- Middle segment of a prosthetic hand's longest finger, between root and tip. 50 a year.
- Datum: the near pin; X along it, Z to the fingertip, Y to the back, mm. The far pin is at z 30.
- Both neighbours end in forks: 9.8 gap, cheeks of 6.2 radius, floor 6.5 from a 3 mm pin. Each joint bends 0 to 92° to the palm side. The near fork's floor has a 2.4 wide slit up to y 5.3.
- Neighbours' section: 17.5 x 12.4, with 7.4 wide flats front and back.
- A 0.8 mm tendon passes on the palm side of both pins, with up to 89 N. An elastic cord, 1.6 across, passes behind both.
- Two 0.5 mm ties: one comes in on the palm side of the near pin and ends here in a knot; the other passes behind the near pin and in front of the far one.
- Load: 50 N backward at the fingertip's end, z 59.5.

Two forks face this link, so it gets a tongue at each end, 9.4 mm wide for 0.2 mm of play a side. Between them 17 mm of the full finger section remains.

The straight stop at the near pin is the hard point. 50 N at 59.5 mm makes 3.0 N m. A heel from 2.6 to 5.4 mm behind the pin takes that as 740 N on about 20 mm², or 37 MPa. PETG yields near 50, so a knock of some 70 N is the end of it. The far joint has half the moment.

Tendon, ties and cord share one upright slit, 2.4 mm wide. It widens to 4 mm round the pins. The tendon rides on drums of 2.5 and 3 mm radius and on lips of 3 mm, never on an edge. The first tie leaves through a slanting 1.2 mm hole to a knot pocket in the far shoulder.

Printed palm side down, its layers run along the finger and the lips face up. Both pin holes are reamed to 3.2 mm.

The part in build123d (millimetres):

```python
"""Middle finger link."""

import functools
from build123d import *

LEAD_IN = 0.4
FINGER_WIDE, FINGER_THICK = 17.5, 12.4
FINGER_FLAT = 7.4  # the flat on the palm side and on the back
FINGER_BEVEL = (7.4, 3.6)  # where the bevel meets the round side
KNUCKLE_R = FINGER_THICK / 2
FORK_FLOOR = 6.5  # from the pin to the floor of a fork, and to the shoulders of a tongue
TONGUE_WIDE = 9.4
HEEL = {"knuckle": (5.7, 9.7), "middle": (2.6, 5.4), "tip": (1.5, 4.3), "thumb": (2.6, 5.4)}
HEEL_BEVEL = 2.5
SLOT_WIDE, SLOT_BACK, SLOT_FLOOR = 4, 3, 0.5
PIN_FREE = 3.2
WAY_WIDE = 2.4
LIP_R, DRUM_LEAST = 3, 2.3
DRUM = {"knuckle": (3, (-0.6, 0.8)), "middle": (2.5, (0, 0.7)), "tip": (3, (0.6, 0.4)), "thumb": (2.5, (0, 0.7))}  # radius and centre
TONGUE_LIP = {"knuckle": (-7.1, -5.7), "middle": (-5.1, -5.9), "tip": (-4.4, -5.9), "thumb": (-7.2, -7.6)}
CORD_ROOF = {"knuckle": 5.3, "middle": 4.6, "tip": 5.3, "thumb": 4.6}  # cord and tie ride on the back of the drum, under this
TIE_ASIDE = 0.9
TIE_HOLE = 1.2
TIE_KNOT, TIE_KNOT_X = (2.2, 3), 6.5  # a pocket in the far shoulder of a finger's link
ROOT_LONG, ROOT_SHORT = 30, 28
TIP_LONG, TIP_SHORT, THUMB_TIP = 29.5, 25, 32
LINKS = {
    "index": (ROOT_SHORT, 27.5, TIP_LONG),
    "middle": (ROOT_LONG, 30, TIP_LONG),
    "ring": (ROOT_LONG, 26.5, TIP_SHORT),
    "little": (ROOT_SHORT, 25, TIP_SHORT),
    "thumb": (32, THUMB_TIP),
}
FINGERS = ("index", "middle", "ring", "little")
JOINTS = {**dict.fromkeys(FINGERS, ("knuckle", "middle", "tip")), "thumb": ("thumb", "tip")}
DOWN = (Align.CENTER, Align.CENTER, Align.MAX)


def through_hole(diameter, length, lead_in=LEAD_IN):
    """A hole about the origin, along Z, chamfered at both mouths."""
    r, h = diameter / 2, length / 2
    with BuildPart() as tool:
        with BuildSketch(Plane.XZ):
            Polygon((0, -h - 0.1), (r + lead_in + 0.1, -h - 0.1), (r, lead_in - h), (r, h - lead_in), (r + lead_in + 0.1, h + 0.1), (0, h + 0.1), align=None)
        revolve(axis=Axis.Z)
    return tool.part


def block(x, y, z):
    """A box between two values on each axis."""
    return Solid.make_box(x[1] - x[0], y[1] - y[0], z[1] - z[0], Plane((x[0], y[0], z[0])))


def finger_section(z, wide=1, thick=1):
    flat, side, high = FINGER_FLAT / 2 * wide, FINGER_WIDE / 2 * wide, KNUCKLE_R * thick
    x, y = FINGER_BEVEL[0] * wide, FINGER_BEVEL[1] * thick
    with BuildSketch(Plane.XY.offset(z)) as section:
        with BuildLine():
            for s in (1, -1):
                Polyline((s * x, s * y), (s * flat, s * high), (-s * flat, s * high), (-s * x, s * y))
                ThreePointArc((-s * x, s * y), (-s * side, 0), (-s * x, -s * y))
        make_face()
    return section.sketch


@functools.cache
def drum(joint):
    """The round about a pin at the origin, across the tongue's slot."""
    with BuildPart() as body:
        with BuildSketch(Plane.YZ):
            Circle(DRUM_LEAST)
            with Locations(DRUM[joint][1]):
                Circle(DRUM[joint][0])
        extrude(amount=SLOT_WIDE, both=True)
    return body.part


@functools.cache
def tongue_cut(joint):
    """What goes from a bar to leave a slotted tongue with its drum and heel about a pin at the origin; the bar goes on along -Z."""
    heel_from, heel_to = HEEL[joint]
    with BuildPart() as slot:
        add(block((-WAY_WIDE / 2, WAY_WIDE / 2), (0, CORD_ROOF[joint]), (0, FINGER_THICK)))
        add(block((-SLOT_WIDE / 2, SLOT_WIDE / 2), (-FINGER_THICK, SLOT_FLOOR), (0, FINGER_THICK)))
        add(block((-SLOT_WIDE / 2, SLOT_WIDE / 2), (-FINGER_THICK, -PIN_FREE / 2), (-SLOT_BACK, 0)))
        add(drum(joint), mode=Mode.SUBTRACT)
    with BuildPart() as tool:
        with BuildSketch(Plane.YZ):
            with BuildLine():
                RadiusArc((-KNUCKLE_R, 0), (0, KNUCKLE_R), KNUCKLE_R)
                Polyline((0, KNUCKLE_R), (heel_from - LEAD_IN, KNUCKLE_R), (heel_from, FORK_FLOOR), (heel_to, FORK_FLOOR), (max(heel_to, KNUCKLE_R), HEEL_BEVEL),
                         (FINGER_THICK, HEEL_BEVEL), (FINGER_THICK, FINGER_THICK), (-FINGER_THICK, FINGER_THICK), (-FINGER_THICK, 0), (-KNUCKLE_R, 0))
            make_face()
        extrude(amount=FINGER_WIDE, both=True)
        for x in ((TONGUE_WIDE / 2, FINGER_WIDE), (-FINGER_WIDE, -TONGUE_WIDE / 2)):
            add(block(x, (-FINGER_THICK, FINGER_THICK), (-FORK_FLOOR, FINGER_THICK)))
        add(slot.part)
        add(through_hole(PIN_FREE, TONGUE_WIDE, 0.3).rotate(Axis.Y, 90))
    return tool.part


def slit(near, far, ends, roofs, wide=WAY_WIDE):
    """The line's way through a segment, between two ends in z: its floor runs from one lip to the other, whose centres are near and far."""
    with BuildPart() as tool:
        with BuildSketch(Plane.YZ):
            Polygon((near[0], ends[0]), (roofs[0], ends[0]), (roofs[1], ends[1]), (far[0], ends[1]), align=None)
            SlotCenterPoint((Vector(near) + Vector(far)) / 2, far, 2 * LIP_R, mode=Mode.SUBTRACT)
        extrude(amount=wide / 2, both=True)
    return tool.part


def slanted_channel(start, end, diameter):
    """A way from one point to another, which runs out past both."""
    along = Vector(end) - Vector(start)
    return Solid.make_cylinder(diameter / 2, along.length + 2 * LEAD_IN, Plane(Vector(start) - along.normalized() * LEAD_IN, z_dir=along))


def link_tie_hole(length):
    """From the near lip of a finger's link to the knot in its far shoulder."""
    y, z = TONGUE_LIP["middle"]
    return (TIE_ASIDE, y + LIP_R + TIE_HOLE / 2, 1 - z), (TIE_KNOT_X, 0, length - FORK_FLOOR - TIE_KNOT[1])


digit = "middle"

length, (near, far) = LINKS[digit][-2], JOINTS[digit][-2:]
(near_y, near_z), (far_y, far_z) = TONGUE_LIP[near], TONGUE_LIP[far]
with BuildPart() as inside:
    add(slit((near_y, -near_z), (far_y, length + far_z), (0, length), (CORD_ROOF[near], CORD_ROOF[far])))
    add([drum(near).mirror(Plane.XY), drum(far).moved(Pos(0, 0, length))], mode=Mode.SUBTRACT)
with BuildPart() as middle:
    extrude(finger_section(-FORK_FLOOR - 1), length + 2 * FORK_FLOOR + 2)
    add([tongue_cut(near).mirror(Plane.XY), tongue_cut(far).moved(Pos(0, 0, length))], mode=Mode.SUBTRACT)
    add(inside.part, mode=Mode.SUBTRACT)
    if digit in FINGERS:
        add(slanted_channel(*link_tie_hole(length), TIE_HOLE), mode=Mode.SUBTRACT)
        with Locations((TIE_KNOT_X, 0, length - FORK_FLOOR)):
            Cylinder(TIE_KNOT[0] / 2, TIE_KNOT[1], align=DOWN, mode=Mode.SUBTRACT)

result = middle.part
```
